A robot's wrist swings in a fork. On one side it needs a hollow pivot, through which a small shaft drives the torch's roll.

Zero is the wrist's side face; outward is positive. The wrist offers a 36 mm bore and four M4 threads on a 48 mm circle. A mitre gear turns inside, its back at -10. The fork holds a thin bearing, 60 × 78 × 10, whose inner ring lies from 2 to 12. The drive shaft is 10 mm thick and runs in two 10 × 22 × 6 bearings, with a 10 × 19 × 7 lip seal to keep the gear's grease off a belt pulley, which turns from 17.3 outward. The outer bearing rings are bonded in.

The forearm's roll, 96 N m at peak over 157 mm between the fork's supports, puts about 600 N on this pivot. 400 a year.

Three fits must share one axis: the wrist's bore, the fork's bearing and the small shaft's bearings. A single turned piece of C45 steel gives that, cut in few holdings.

From inside out it has a 36 mm spigot, 9 mm long; a 65 mm collar, 2 mm thick, that rests on the wrist and stops the bearing's inner ring; and a 60 mm journal that ends at 17, just short of the pulley. The journal is 0.01 mm oversize, so the ring sits tight.

Inside, a 22 mm seat at each end takes a shaft bearing. Their middles are 19 mm apart, nearly as far as the length allows, to steady the overhung gear and pulley. Between them a 19 mm bore holds the seal against a small lip.

Four M4 screws pass lengthwise through the wall. Their heads are sunk 5 mm, from 12 outward, beyond the bearing ring: only 2 mm of wall is left outside them there, and it carries no load. The piece is blackened.

The model, in CadQuery:

```python
"""Trunnion. z runs outward from the wrist's centre: the wrist's side face, the brief's zero, is z = 78."""

import cadquery as cq

CLEARANCE = {3: 3.4, 4: 4.5, 5: 5.5, 6: 6.6, 8: 9, 10: 11, 12: 13.5}
SNUG = 0.02
TIGHT = 0.01

J6_MODULE = 1
J6_PINION_TEETH = 25
J6_WHEEL_TEETH = 69
MITRE_BACK = 21
J6_CENTRES = J6_MODULE * (J6_PINION_TEETH + J6_WHEEL_TEETH) / 2
BEARING_6812 = (60, 78, 10)
BEARING_6900 = (10, 22, 6)
BEVEL_SEAL = (10, 19, 7)
TRUNNION_Y, TRUNNION_PILOT, TRUNNION_PILOT_L, TRUNNION_HEAD, TRUNNION_L = 78, 36, 9, 65, 17
BOLT_CIRCLE, BOLT_SIZE, BOLT_GRIP = 48, 4, 12

TRUNNION_Y0, TRUNNION_Y1 = TRUNNION_Y - TRUNNION_PILOT_L, TRUNNION_Y + TRUNNION_L
MITRE_Y, COLLAR_L = J6_CENTRES + MITRE_BACK, 2
BEVEL_BEARINGS_Y = (MITRE_Y + COLLAR_L, TRUNNION_Y1 - BEARING_6900[2])
BEVEL_SEAT, BEVEL_SEAL_Y = BEARING_6900[1] + SNUG, BEVEL_BEARINGS_Y[1] - 3  # the seal's back

edge = 0.5  # breaks the corners that stand out
pilot = (TRUNNION_PILOT - SNUG) / 2
head = TRUNNION_HEAD / 2
journal = (BEARING_6812[0] + TIGHT) / 2
seat = BEVEL_SEAT / 2
seal = BEVEL_SEAL[1] / 2
lip = 15 / 2
seat_end = BEVEL_BEARINGS_Y[0] + BEARING_6900[2]

# Corners (radius, z), from the lower end to the upper one
outside = [
    (pilot - edge, TRUNNION_Y0),
    (pilot, TRUNNION_Y0 + edge),
    (pilot, TRUNNION_Y),
    (head - edge, TRUNNION_Y),
    (head, TRUNNION_Y + edge),
    (head, TRUNNION_Y + 2 - edge),
    (head - edge, TRUNNION_Y + 2),
    (journal, TRUNNION_Y + 2),
    (journal, TRUNNION_Y1 - edge),
    (journal - edge, TRUNNION_Y1),
]
inside = [
    (seat + edge, TRUNNION_Y0),
    (seat, TRUNNION_Y0 + edge),
    (seat, seat_end),
    (seal + edge, seat_end),
    (seal, seat_end + edge),
    (seal, BEVEL_SEAL_Y),
    (lip + edge, BEVEL_SEAL_Y),
    (lip, BEVEL_SEAL_Y + edge),
    (lip, BEVEL_SEAL_Y + 2 - edge),
    (lip + edge, BEVEL_SEAL_Y + 2),
    (seal, BEVEL_SEAL_Y + 2),
    (seal, BEVEL_BEARINGS_Y[1]),
    (seat, BEVEL_BEARINGS_Y[1]),
    (seat, TRUNNION_Y1 - edge),
    (seat + edge, TRUNNION_Y1),
]

trunnion = (
    cq.Workplane("XZ")
    .polyline(outside + inside[::-1])
    .close()
    .revolve(360, (0, 0, 0), (0, 1, 0))
)

# Screws, with their heads sunk from the outer end
trunnion = (
    trunnion.copyWorkplane(cq.Workplane("XY", origin=(0, 0, TRUNNION_Y1)))
    .polarArray(BOLT_CIRCLE / 2, 45, 360, 4)
    .cboreHole(CLEARANCE[BOLT_SIZE], 8, TRUNNION_L - BOLT_GRIP)
)

result = trunnion
```
